This closes an opening 510 mm wide and 429 mm high in the side of a forestry tractor, in front of its electrics, of which the controller and the fuse box are sealed units. Measure from the opening's lower rear corner. Two bought hinges have their axis 2 mm forward, at heights of 84 and 367 mm; their 50 mm high leaves have no holes and are welded on the outside, from 9.5 to 38 mm forward. Behind the front edge stands a post, from 478 mm forward, with M6 threads at 492 mm, at heights of 54 and 379 mm. A display is centred at 425 mm forward and 241 mm up, 8 mm behind the post's face; its 80 × 135 mm screen must be readable with the opening closed. Expect rain, brash and washing. One per machine, 20 a year.

The cover is opened for service, not daily, so two screws at the front edge serve instead of a latch.

It is a flat 2 mm DC01 sheet of 503 × 421 mm, weighing about 3 kg. The hinges hold one edge and the post backs the other, so I leave out folded rims, and the laser cuts everything in one setting.

Gaps of 4 mm at the rear, top and bottom and 3 mm at the front take up welding errors in the body. The window is 95 × 155 mm. It leaves 7.5 mm beside the screen and 10 mm above and below, so the whole screen can be read at a slight angle. Left open, it would let wash water in past the display, and brash could strike the display, which lies only 10 mm behind the sheet's outer face. So I close it with a pane of 3 mm hard-coated clear polycarbonate, 125 × 185 mm, bonded on the outside after coating with 15 mm of overlap all round. The bond is acrylic foam tape 1 mm thick, which gives way as the pane expands more than the steel. Water still gets in through the 4 mm gaps, so the controller and the fuse box must remain sealed units. The display is not known to be one, so it must be ordered sealed to IP66. The two 6.6 mm holes give the M6 screws some play, and all corners are rounded by 6 mm. Powder coating protects both faces.

The part in CadQuery (millimetres):

```python
"""Front door. x runs forward and z up; the opening's lower rear corner is at x = 165, z = 641.
The outside face is at y = 0, and the inside face at y = 2."""

import cadquery as cq

CLEAR = {3: 3.4, 4: 4.5, 5: 5.5, 6: 6.6, 8: 9, 10: 11, 12: 13.5, 16: 17.5, 20: 22, 22: 22.5}

DECK_Z = 641
WALL_TOP = 1066
PANEL_T = 2
NOSE_CORNER = 700
DOOR_POST_X = 145
DOOR_POST_W = 40
DOOR_GAP = 4
DOOR_Z, DOOR_FRONT = (DECK_Z + DOOR_GAP, WALL_TOP), NOSE_CORNER - 28
DOOR_REAR = DOOR_POST_X + DOOR_POST_W / 2 + DOOR_GAP
PANEL_Z = (695, 1020)
DOOR_SCREWS = [(DOOR_FRONT - 15, z) for z in PANEL_Z]
DISPLAY = (590, 882)

door = (
    cq.Workplane("XZ")
    .center((DOOR_REAR + DOOR_FRONT) / 2, sum(DOOR_Z) / 2)
    .rect(DOOR_FRONT - DOOR_REAR, DOOR_Z[1] - DOOR_Z[0])
    .extrude(-PANEL_T)
    .edges("|Y")
    .fillet(6)
)

# closed by a pane of 125 x 185, which is bonded on the outside after coating
window = (
    cq.Workplane("XZ")
    .center(*DISPLAY)
    .rect(95, 155)
    .extrude(-PANEL_T)
    .edges("|Y")
    .fillet(6)
)

screw_holes = (
    cq.Workplane("XZ")
    .pushPoints(DOOR_SCREWS)
    .circle(CLEAR[6] / 2)
    .extrude(-PANEL_T)
)

result = door.cut(window).cut(screw_holes)
```
